- Props the middle of a folding bed: two deck tails rise past it, then rest on it. A foot moves it aside for folding.
- Datum: its pivot axis, which runs along the bed; y outboard, z up, x from the bed's middle.
- Two fixed lugs, inner faces 94 mm apart, each with an 8 mm pin and a 1.6 mm washer.
- The tails are 25 mm tubes, one to each side of a 36 mm gap. Outer faces at y = 0, undersides at z = 151 when open.
- A fixed flat rail with its outer face at y = 6.5, from z = 153 to 178, can serve as a rest.
- The base tube's top is at z = −22.5, its outer side at y = 31.5.
- An 8.5 mm spring pushes up at y = 23.5, its top at z = −18.5.
- Up to 1,100 N down from one tail. Floors may be uneven.
- 20,000 a year, indoors.

One piece must reach both tails, so it is a channel stamped and bent from 2.5 mm S235, with a cheek under each tail. It is 90 mm wide, which leaves 0.4 mm of play at each washer for a powder coat.

The upper seats lie at z = 150, 1 mm below the tails, and reach 6 mm under them. The load falls inboard of the pivot and pulls the pawl further in, until horns above the seats meet the flat rail. A second step, 3 mm lower and 6 mm further in, catches a tail on an uneven floor.

Below the steps the edge slopes outward, so a rising tail cams the pawl aside: 12 mm at z = 142, about 5°.

The tread is bent out of the back, 60 mm wide and reaching y = 60. The spring bears under it. Trodden down, it meets the base tube after 7.5°, which moves the seats almost 20 mm and frees the tails.

The model, in FreeCAD:

```python
"""Centre pawl. A channel with a cheek under each deck's tail, and a tread bent out at its foot."""

import FreeCAD as App
import Part
from FreeCAD import Vector

TUBE = 25
PIVOT_HOLE = 8.5
PIVOT_L = 31.5
DECK_W = 880
DECK_TOP = 300
BRACKET_T = 2.5
EAR_T = 4
PAWL_Z, PAWL_W, PAWL_EYE, PAWL_BACK, PAWL_NOSE, PAWL_RAMP, PAWL_HORN = 124, 90, 10, 14.5, 8, 45, 16
PAWL_SEAT, PAWL_GAP, PAWL_STEP, STEP_R = 6, 1, 3, 1.25  # a second, lower seat catches the tails on an uneven floor
TREAD_W = 60
TREAD_OUT = 60
TREAD_DROP = 18.5
NOTCH_R = 2
RAIL_FACE = DECK_W / 2
EAR_FACE = RAIL_FACE - TUBE + PIVOT_L - EAR_T  # inner face of the flat rail, from the bed's middle
SEAT, NECK, HORN = DECK_TOP - TUBE - PAWL_GAP - PAWL_Z, EAR_FACE - RAIL_FACE, EAR_FACE + EAR_T - RAIL_FACE
CHEEK = [(HORN, SEAT + PAWL_HORN, NOTCH_R), (HORN, SEAT, NOTCH_R), (-PAWL_SEAT, SEAT, STEP_R), (-PAWL_SEAT, SEAT - PAWL_STEP, STEP_R),
         (-2 * PAWL_SEAT, SEAT - PAWL_STEP, STEP_R), (-2 * PAWL_SEAT, SEAT - PAWL_NOSE, NOTCH_R), (NECK, SEAT - PAWL_RAMP, PAWL_EYE),
         (NECK, 4 * PAWL_EYE, PAWL_EYE), (-PAWL_EYE, PAWL_EYE, PAWL_EYE), (-PAWL_EYE, -PAWL_EYE, PAWL_EYE)]

t, top = BRACKET_T, SEAT + PAWL_HORN
back = PAWL_BACK + t  # outer face of the channel's web


def prism(points, width):
    """Solid from a (y, z) outline, centred on x = 0."""
    outline = [Vector(-width / 2, y, z) for y, z in points]
    return Part.Face(Part.makePolygon(outline + outline[:1])).extrude(Vector(width, 0, 0))


def fillet(shape, radius, *middles):
    """Round the edges that have their middles at the given points."""
    edges = [min(shape.Edges, key=lambda e: (e.CenterOfMass - Vector(*m)).Length) for m in middles]
    return shape.makeFillet(radius, edges)


# channel, bent at an inside radius of one thickness
foot = Vector(0, -TUBE, -PAWL_EYE)
middle = (top - PAWL_EYE) / 2
inside_w = PAWL_W - 2 * t
inside = Part.makeBox(inside_w, TUBE + PAWL_BACK, top + PAWL_EYE, foot - Vector(inside_w / 2, 0, 0))
inside = fillet(inside, t, (-inside_w / 2, PAWL_BACK, middle), (inside_w / 2, PAWL_BACK, middle))
channel = Part.makeBox(PAWL_W, TUBE + back, top + PAWL_EYE, foot - Vector(PAWL_W / 2, 0, 0))
channel = fillet(channel, 2 * t, (-PAWL_W / 2, back, middle), (PAWL_W / 2, back, middle))
channel = channel.cut(inside)

# side outline of the cheeks, with corners (y, z, radius) and the pivot hole at the origin
cheek = prism([p[:2] for p in CHEEK] + [(TREAD_OUT, -PAWL_EYE), (TREAD_OUT, top)], 2 * PAWL_W)
for y, z, radius in CHEEK:
    cheek = fillet(cheek, radius, (0, y, z))
cheek = cheek.cut(Part.makeCylinder(PIVOT_HOLE / 2, 2 * PAWL_W, Vector(-PAWL_W, 0, 0), Vector(1, 0, 0)))

# tread, bent out from the foot of the web
tread = prism([
    (PAWL_BACK, -PAWL_EYE), (PAWL_BACK, -TREAD_DROP), (TREAD_OUT, -TREAD_DROP),
    (TREAD_OUT, t - TREAD_DROP), (back, t - TREAD_DROP), (back, -PAWL_EYE),
], TREAD_W)
tread = fillet(tread, 2 * t, (0, PAWL_BACK, -TREAD_DROP))
tread = fillet(tread, t, (0, back, t - TREAD_DROP))
tread = fillet(
    tread, PAWL_EYE,
    (-TREAD_W / 2, TREAD_OUT, t / 2 - TREAD_DROP), (TREAD_W / 2, TREAD_OUT, t / 2 - TREAD_DROP),
)

pawl = channel.common(cheek).fuse(tread).removeSplitter()
root_y = PAWL_BACK + t / 2
pawl = fillet(pawl, t / 2, (-TREAD_W / 2, root_y, -PAWL_EYE), (TREAD_W / 2, root_y, -PAWL_EYE))

result = pawl
Part.show(result)
```
